- Covers a small quadcopter's boards, carries its camera and video antenna, and takes 30 N downward when it lands inverted.
- Datum: centre of the frame's top face; x to the tail, z up.
- Stands on three posts at (-18.03, 0) and (0, ±18.03): tops at z = 9.7, 4.4 mm across, each with a cup 3.3 mm wide and 1.3 mm deep, bored 1.7 mm and open from below.
- Camera pivot: along y through x = -4.5, z = 17.9. Its soft mount has 2.1 mm pegs and 4.8 mm hubs, 14.9 mm over their faces. Tilt must end at 10 and 35 degrees up. The mount is 14 mm wide and 15 mm high, from 3 mm ahead of the pivot to 4 mm behind; the camera's tail ends 7.7 mm behind. Its barrel, 10 mm across, ends in a shoulder 5 mm ahead of the pivot. The lens, 8.4 mm across, ends 8.8 mm ahead of the pivot.
- Antenna: 4.5 mm sleeve, rising 30 degrees rearward, its upper end at (20.8, 0, 27).
- Propellers sweep 25.5 mm round (±31.1, ±31.1), z = 8 to 14.
- The board beneath gives off 5 W.
- 4,000 yearly; tooling must stay simple.

One PA6 moulding can hold every interface, and 4,000 a year repays its tool. The wall is 1.2 mm, 1 mm at the front, drawn along z with 2 degrees of draft on the skirt.

Three spigots, 3.2 mm across, fill the posts' cups. Their 1.3 mm pilots take 1.6 mm thread-forming screws from below. Legs spread the load from the hull to the side eyelets, and stay 3.5 mm or more outside the propellers' discs.

Two tabs, 5 mm wide, hang in the side windows, with 2.2 mm holes for the pegs. Their inner faces are 14.4 mm apart at the pivot, so they spring against the hubs. A hollow in the lower edge of the lens opening stops the lens at 10 degrees, and a rib under the brow at 35.

The side windows need a slide each. The 4.6 mm antenna bore doesn't: it has only a ceiling ahead of its split and only a floor behind, so core and cavity form it. Roof vents let heat out.

The part in FreeCAD (millimetres):

```python
"""Canopy. Heights here count from 20 mm below the brief's datum: the frame's top face is at z = 20."""

import math
import FreeCAD as App
import Part
from FreeCAD import Vector

STACK_PITCH = 25.5
STACK_R = STACK_PITCH / math.sqrt(2)
POSTS = [(-STACK_R, 0), (0, -STACK_R), (0, STACK_R), (STACK_R, 0)]
STACK_THREAD = 1.6
SPIGOT_D = 3.2
SPIGOT_L = 1.3
SPIGOT_LEAD = 0.3
PILOT_D = 1.3
EYELET_Z = 29.7
WALL, DRAFT = 1.2, math.tan(math.radians(2))
CROWN, RIDGE_W, RIDGE_H = 0.4, 1.1, 0.3
CANOPY = [  # x; roof edge: y, z; crease over the skirt: y, z
    (-21, 11.0, 46.8, 16.4, 41.2),
    (-15.5, 9.3, 47.6, 15.2, 41.5),
    (-10, 7.6, 48.2, 14.0, 41.5),
    (-4.5, 6.0, 48.4, 12.9, 41.2),
    (1, 4.6, 48.15, 11.8, 40.8),
    (6.5, 3.4, 47.35, 10.6, 39.9),
    (12, 2.4, 46.0, 9.4, 37.5),
    (17.5, 1.8, 43.85, 8.2, 33.6),
    (23, 1.6, 40.85, 7.0, 29.5)]
CANOPY_FLOOR, CANOPY_CEILING = 28, 52
NOSE_R, NOSE_SPREAD, NOSE_LEAN = 2.35, 0.91, 0.16
EYELET_R, EYELET_TOP = 3.1, 31.5
EYELETS = [(x, y, EYELET_TOP) for x, y in POSTS[:3]]
LOWER_EDGE = [(-21, EYELET_Z, 0), (-12, EYELET_Z, 4), (-0.6, 34.6, 6), (2.2, 38.2, 1.6), (8.7, 36.2, 0.8), (9, 34.2, 0), (15.9, 32.9, 0.3), (17.2, 36.8, 6), (22.5, 41, 0)]  # x, z, radius
FRONT_EDGE = [(-8.5, CANOPY_CEILING, 0), (-12.3, 36.5, 8), (-16.6, EYELET_TOP, 2.5), (-21, EYELET_TOP, 0)]
FRONT_WALL = 1
NOSE_BACK = -15.4
LENS_OPENING = [(-13.1, 5, 0), (-11, 6.4, 0), (-8.8, 6.4, 1), (-7.7, 0, 20)]  # x, y, radius
GUARD_FOOT, GUARD_HEAD, GUARD_T = (-17.6, 2.2), (-9, 7.7), 1.25
GUARD_EDGE = [(-9, 46.2, 0), (-12, 45.3, 2.2), (-14.8, 38.4, 0), (-17.6, 31, 0)]
PIVOT_X, PIVOT_Z, PIVOT_HOLE = -4.5, 37.9, 2.2
TAB_IN, TAB_OUT, TAB_W, TAB_DRAFT = 7.1, 8.2, 5, 0.15
SIDE_WINDOW = [(-9.1, 45, 0), (-11.3, 37.2, 3), (-9, 34.7, 3), (-4.2, 34.3, 4.5), (0.1, 37.3, 4.5), (0.1, 44.7, 2.2), (-9.1, 48.4, 0)]
SLOT_TOPS = (45.6, 43.6)
STOP_W, STOP_AHEAD = 3, (1.7, 0.8)  # the tilt stop lies so far ahead of the barrel's shoulder
VENTS = [  # cut from above: x, y, radius
    [(3.7, 4.8, 0), (1.5, 10.5, 0.5), (5.6, 9.5, 0.5), (7.7, 4.8, 0)],
    [(10.2, 3.7, 0.6), (8.0, 8.8, 0.6), (11.4, 8.1, 0.6), (13.4, 3.3, 0.7)],
    [(15.1, 3.1, 0.6), (13.2, 7.4, 0.5), (16.2, 6.9, 0.4), (17.8, 3.0, 0.8)]]
FIN_Y, FIN_T = 4.6, 1.2
FIN = [(2.9, 46.2, 0), (2.9, 43, 0), (8.45, 43, 0), (8.15, 49.6, 0.4), (6.7, 50.3, 0.4)]
LEG_T, LEG_ROUND = 1.7, 0.45
SILL = [(-10.3, 8.7, 0), (-5.5, 10.9, 4), (-1, 11.4, 0), (-6, 12.7, 0)]  # a rib inside the skirt, where the front leg bears under the side window
LEGS = [  # root on the skirt: x, y; height of its top and its underside there; how far from the eyelet each comes down
    ((-6.2, 13.4), 34.6, 32.2, 1.6, 2.4),
    ((11.1, 9.8), 37.4, 34, 2.6, 6.6)]
ANTENNA_STEP, ANTENNA_RISE = (20.8, 0, 47), 30
SOCKET_D, SOCKET_BORE, SOCKET_FROM = 6.3, 4.6, -6.5  # the sleeve is set in with elastic adhesive
SOCKET_SPLIT, SHUT_OFF = -5.6, math.tan(math.radians(5))  # the bore has only a ceiling ahead of here and only a floor behind, so that it moulds without a slide
TILT_RANGE = (10, 35)
BARREL_END = -5
LENS_D = 8.4
LENS_END = -8.8


def tangent(a, b):
    """The ends of the straight run from circle a to circle b (x, y, radius; a hollow has a negative radius)."""
    way = Vector(b[0] - a[0], b[1] - a[1], 0)
    turn = math.atan2(way.y, way.x) - math.acos((a[2] - b[2]) / way.Length)
    return [Vector(x + r * math.cos(turn), y + r * math.sin(turn), 0) for x, y, r in (a, b)]


def belt(circles):
    """The face inside a line drawn anticlockwise round these circles."""
    runs = [tangent(a, b) for a, b in zip(circles, circles[1:] + circles[:1])]
    edges = []
    for before, (start, end), (x, y, r) in zip(runs[-1:] + runs, runs, circles):
        if r:
            centre = Vector(x, y, 0)
            middle = centre + (before[1] + start - centre * 2).normalize() * abs(r)
            edges.append(Part.Arc(before[1], middle, start).toShape())
        edges.append(Part.makeLine(start, end))
    return Part.Face(Part.Wire(edges))


def rounded(corners):
    """The face inside a polygon whose corners (x, y, radius) are rounded."""
    points, circles = [Vector(x, y, 0) for x, y, _ in corners], []
    for a, b, c, (_, _, r) in zip(points[-1:] + points, points, points[1:] + points[:1], corners):
        into, out = (b - a).normalize(), (c - b).normalize()
        turn = into.cross(out).z
        centre = b + (out - into) * (r / abs(turn)) if r else b
        circles.append((centre.x, centre.y, math.copysign(r, turn)))
    return belt(circles)


def upright(origin, way):
    """The placement of an upright plane whose x runs along way and whose y runs up."""
    heading = math.degrees(math.atan2(way.y, way.x))
    return App.Placement(origin, App.Rotation(Vector(0, 0, 1), heading) * App.Rotation(Vector(1, 0, 0), 90))


def placed(shape, place):
    return shape.transformed(place.toMatrix())


def both_sides(shape):
    """The shape on the right and its mirror image on the left."""
    return [shape, shape.mirror(Vector(0, 0, 0), Vector(0, 1, 0))]


def turned(profile):
    """A solid of revolution about z from its (radius, z) corners."""
    face = placed(rounded([(r, z, 0) for r, z in profile]), upright(Vector(0, 0, 0), Vector(1, 0, 0)))
    return face.revolve(Vector(0, 0, 0), Vector(0, 0, 1), 360)


def at(place, *point):
    return place.multVec(Vector(*point))


def canopy_section(k, inset):
    """Section k of the canopy's outside, or of the surface that lies inset under it."""
    x, w, roof, y, crease = CANOPY[k]
    before, after = CANOPY[max(k - 1, 0)], CANOPY[min(k + 1, len(CANOPY) - 1)]
    deep = inset * math.hypot(1, (after[2] - before[2]) / (after[0] - before[0]))
    steep = math.atan2(roof - crease, y - w)
    w, roof = w - deep * math.tan(steep / 2), roof - deep
    y, crease = y - inset, crease - deep / math.cos(steep) + inset * math.tan(steep)
    ridge = [] if inset else [(RIDGE_W / 2 - 0.15, roof + CROWN + RIDGE_H), (RIDGE_W / 2, roof + CROWN)]
    half = (ridge or [(w / 4, roof + CROWN)]) + [(w, roof), (y, crease), (y + (crease - CANOPY_FLOOR + 2) * DRAFT, CANOPY_FLOOR - 2)]
    points = [Vector(x, b, c) for b, c in half] + [Vector(x, -b, c) for b, c in half[::-1]]
    return Part.Wire([Part.makeLine(a, b) for a, b in zip(points, points[1:] + points[:1])])


def canopy_body(inset=0):
    """The faceted hull, with the leaning wedge of its nose."""
    back, shift = 50, (CANOPY_FLOOR - EYELET_Z) * NOSE_LEAN + inset * math.hypot(1, 1 / NOSE_SPREAD)
    wide = back * NOSE_SPREAD + NOSE_R * math.hypot(1, NOSE_SPREAD)
    wedge = belt([(0, 0, NOSE_R), (back, -wide, 0), (back, wide, 0)])
    wedge = wedge.translated(Vector(shift - STACK_R, 0, CANOPY_FLOOR))
    hull = Part.makeLoft([canopy_section(k, inset) for k in range(len(CANOPY))], True, False, False, 8)
    return hull.common(wedge.extrude(Vector(NOSE_LEAN, 0, 1) * (CANOPY_CEILING - CANOPY_FLOOR)))


def across(face, y0=-25, y1=25):
    """A side view (x, z) drawn out from y0 to y1."""
    return placed(face, upright(Vector(0, y0, 0), Vector(1, 0, 0))).extrude(Vector(0, y1 - y0, 0))


def lengthwise(face, x0, x1):
    """A front view (y, z) drawn out from x0 to x1."""
    return placed(face, upright(Vector(x0, 0, 0), Vector(0, 1, 0))).extrude(Vector(x1 - x0, 0, 0))


def upward(face, z0, z1):
    """A plan (x, y) drawn up from z0 to z1."""
    return face.translated(Vector(0, 0, z0)).extrude(Vector(0, 0, z1 - z0))


def inner_front(inset):
    """The front edge, set back into the canopy, from the top down to the nose."""
    (x0, z0, _), (x1, z1, r) = FRONT_EDGE[:2]
    nose = NOSE_BACK - (FRONT_WALL - inset)
    return [(x0 + inset, z0, 0), (x1 + inset, z1 - inset / 3, r), (nose, EYELET_TOP - inset / 2, 0), (nose - 0.1, CANOPY_FLOOR - 1, 0)]


def behind_front(inset):
    return across(rounded([*inner_front(inset), (25, CANOPY_FLOOR - 1, 0), (25, CANOPY_CEILING, 0)]))


def leg_plane(root):
    """The outer face of a leg on the right, from where it touches the eyelet toward its root; and its length."""
    side = math.copysign(1, root[0])
    foot = tangent((*root, 0), (0, STACK_R, side * EYELET_R))[1]
    way = Vector(*root, 0) - foot
    return upright(foot, way), way.Length, side


def leg(root, top, under, top_run, under_run):
    """A leg on the right."""
    plane, length, side = leg_plane(root)
    end = length + WALL
    # corners in the leg's plane, from the eyelet into the skirt
    lower = [(0, EYELET_Z, 0), (under_run, EYELET_Z, 2), (end, EYELET_Z + (under - EYELET_Z) * (end - under_run) / (length - under_run), 0)]
    upper = [(end, top, 0), (length - 0.6, top, 0), (top_run, EYELET_TOP, 2), (0, EYELET_TOP, 0)]
    solid = rounded(lower + upper).extrude(Vector(0, 0, side * LEG_T))
    # the upper edges of the outer face
    edges = [e for e in solid.Edges
             if all(abs(v.Z) < 0.01 and v.Y > EYELET_TOP - 0.01 for v in e.Vertexes)
             and e.CenterOfMass.x < end - 0.01]
    return placed(solid.makeFillet(LEG_ROUND, edges), plane)


def guard():
    """The lens guard on the right."""
    foot, head = Vector(*GUARD_FOOT, 0), Vector(*GUARD_HEAD, 0)
    way = head - foot
    thin = (CANOPY_CEILING - CANOPY_FLOOR) * DRAFT / 3
    taper = [(-GUARD_T / 2, CANOPY_FLOOR, 0), (GUARD_T / 2, CANOPY_FLOOR, 0), (GUARD_T / 2 - thin, CANOPY_CEILING, 0), (thin - GUARD_T / 2, CANOPY_CEILING, 0)]
    blade = placed(upward(rounded(taper), -1, way.Length + 1), upright(foot, Vector(-way.y, way.x, 0)))
    blade = blade.common(across(rounded([*GUARD_EDGE, (GUARD_EDGE[0][0], GUARD_EDGE[-1][1], 0)])))
    return blade.cut(behind_front(FRONT_WALL))


def skirt_outline():
    return rounded([*LOWER_EDGE, (LOWER_EDGE[-1][0], CANOPY_CEILING, 0), *FRONT_EDGE])


def sill():
    """The rib on the right; the side window trims its top."""
    return upward(rounded(SILL), EYELET_Z, SIDE_WINDOW[1][1]).common(across(skirt_outline()))


def tab_outline():
    """The tab with the strip that it hangs from."""
    (front, rear), x0, x1, tip = SLOT_TOPS, PIVOT_X - TAB_W / 2, PIVOT_X + TAB_W / 2, PIVOT_Z - TAB_W / 2
    return rounded([(-9.6, front - 1.4, 0), (-8.9, front, 0.5), (x0, front - 0.5, 0.6), (x0, tip, 2.2), (x1, tip, 2.2), (x1, rear, 0.5), (-0.2, rear - 0.3, 1), (0.5, rear - 2.4, 0), (0.5, 50, 0), (-9.6, 50, 0)])


def side_cut(reach=25):
    """What the slide on the right forms: the recess, the slot round the tab, and the pivot hole."""
    cut = across(rounded(SIDE_WINDOW), TAB_IN - 0.1, reach).cut(across(tab_outline(), 0, TAB_OUT))
    hole = Part.makeCylinder(PIVOT_HOLE / 2, TAB_OUT - TAB_IN + 0.1, Vector(PIVOT_X, TAB_IN - 0.1, PIVOT_Z), Vector(0, 1, 0))
    return cut.fuse(hole)


def camera_at(tilt):
    return App.Placement(Vector(PIVOT_X, 0, PIVOT_Z), App.Rotation(Vector(0, 1, 0), tilt))


def tilt_stop():
    """A rib under the brow, which the lens meets at the most tilt."""
    tip, heel = (at(camera_at(TILT_RANGE[1]), BARREL_END - x, 0, LENS_D / 2) for x in STOP_AHEAD)
    return across(rounded([(tip.x, tip.z, 0), (heel.x, heel.z, 0), (heel.x + 0.3, 49, 0), (tip.x - 0.1, 49, 0)]), -STOP_W / 2, STOP_W / 2)


def lens_rest():
    """The hollow in the lower edge of the lens opening, in which the lens lies at the least tilt."""
    return placed(Part.makeCylinder(LENS_D / 2, 3, Vector(LENS_END - 1, 0, 0), Vector(1, 0, 0)), camera_at(TILT_RANGE[0]))


def antenna_place():
    return App.Placement(Vector(*ANTENNA_STEP), App.Rotation(Vector(0, 1, 0), 90 - ANTENNA_RISE))


def antenna_bore():
    return placed(Part.makeCylinder(SOCKET_BORE / 2, 20, Vector(0, 0, SOCKET_FROM - 2)), antenna_place())


def ahead_of_split():
    split = at(antenna_place(), 0, 0, SOCKET_SPLIT)
    low, high = [(split.x + (split.z - z) * SHUT_OFF, z, 0) for z in (CANOPY_FLOOR, CANOPY_CEILING)]
    return across(rounded([(0, CANOPY_FLOOR, 0), low, high, (0, CANOPY_CEILING, 0)]))


def socket_relief():
    """Opens the bore downward under its ceiling."""
    box = Part.makeBox(SOCKET_D, SOCKET_BORE, 2 - SOCKET_FROM, Vector(0, -SOCKET_BORE / 2, SOCKET_FROM - 2))
    return placed(box, antenna_place()).common(ahead_of_split())


# the tabs, the tilt stop and the antenna's socket, which hang from the roof
tab = lengthwise(rounded([(TAB_IN + TAB_DRAFT, PIVOT_Z - TAB_W, 0), (TAB_OUT, PIVOT_Z - TAB_W, 0), (TAB_OUT, 49, 0), (TAB_IN, 49, 0)]), -12, 2)
tab = tab.common(across(tab_outline()))
socket = placed(Part.makeCylinder(SOCKET_D / 2, 8, Vector(0, 0, SOCKET_FROM)), antenna_place()).cut(ahead_of_split())
inside = both_sides(tab) + [tilt_stop(), socket]

room = canopy_body(WALL).common(behind_front(FRONT_WALL)).cut(inside)

# legs, eyelet and fin
eyelet = placed(
    rounded([(0, EYELET_Z, 0), (EYELET_R, EYELET_Z, 0), (EYELET_R, EYELET_TOP, LEG_ROUND), (0, EYELET_TOP, 0)]),
    upright(Vector(0, STACK_R, 0), Vector(0, 1, 0)))
eyelet = eyelet.revolve(Vector(0, STACK_R, 0), Vector(0, 0, 1), 360)
fin_foot, fin_top = FIN[1][1] - 1, FIN_T / 2 - 9 / math.tan(math.radians(89))
fin = lengthwise(rounded([
    (FIN_Y - FIN_T / 2, fin_foot, 0), (FIN_Y + FIN_T / 2, fin_foot, 0),
    (FIN_Y + fin_top, fin_foot + 9, 0), (FIN_Y - fin_top, fin_foot + 9, 0)]), 0, 10)
fin = fin.common(across(rounded(FIN)))
front_leg, rear_leg = [leg(*row) for row in LEGS]
outside = both_sides(front_leg.fuse(rear_leg).fuse(eyelet).removeSplitter()) + both_sides(fin)

canopy = canopy_body().common(across(skirt_outline()))
vents = [upward(rounded(vent), CANOPY_FLOOR, CANOPY_CEILING) for vent in VENTS]
canopy = canopy.cut([side for vent in vents for side in both_sides(vent)])
canopy = canopy.fuse(outside).removeSplitter()
canopy = canopy.cut(room)
lens_opening = rounded(LENS_OPENING + [(x, -y, r) for x, y, r in LENS_OPENING[-2::-1]])
canopy = canopy.cut(upward(lens_opening, EYELET_Z, CANOPY_CEILING))
canopy = canopy.cut(lens_rest())
canopy = canopy.fuse(both_sides(guard()) + both_sides(sill())).removeSplitter()
canopy = canopy.cut(both_sides(side_cut()))

spigot = turned([(0, 0), (SPIGOT_D / 2 - SPIGOT_LEAD, 0), (SPIGOT_D / 2, SPIGOT_LEAD), (SPIGOT_D / 2, SPIGOT_L), (0, SPIGOT_L)])
pilot = turned([(0, 0), (STACK_THREAD / 2, 0), (PILOT_D / 2, SPIGOT_LEAD), (PILOT_D / 2, EYELET_TOP - EYELET_Z + SPIGOT_L), (0, EYELET_TOP - EYELET_Z + SPIGOT_L)])
feet = [Vector(x, y, EYELET_Z - SPIGOT_L) for x, y, _ in EYELETS]
canopy = canopy.fuse([spigot.translated(foot) for foot in feet]).removeSplitter()
canopy = canopy.cut([pilot.translated(foot) for foot in feet])
canopy = canopy.cut(antenna_bore())
canopy = canopy.cut(socket_relief())

result = canopy.removeSplitter()
Part.show(result)
```
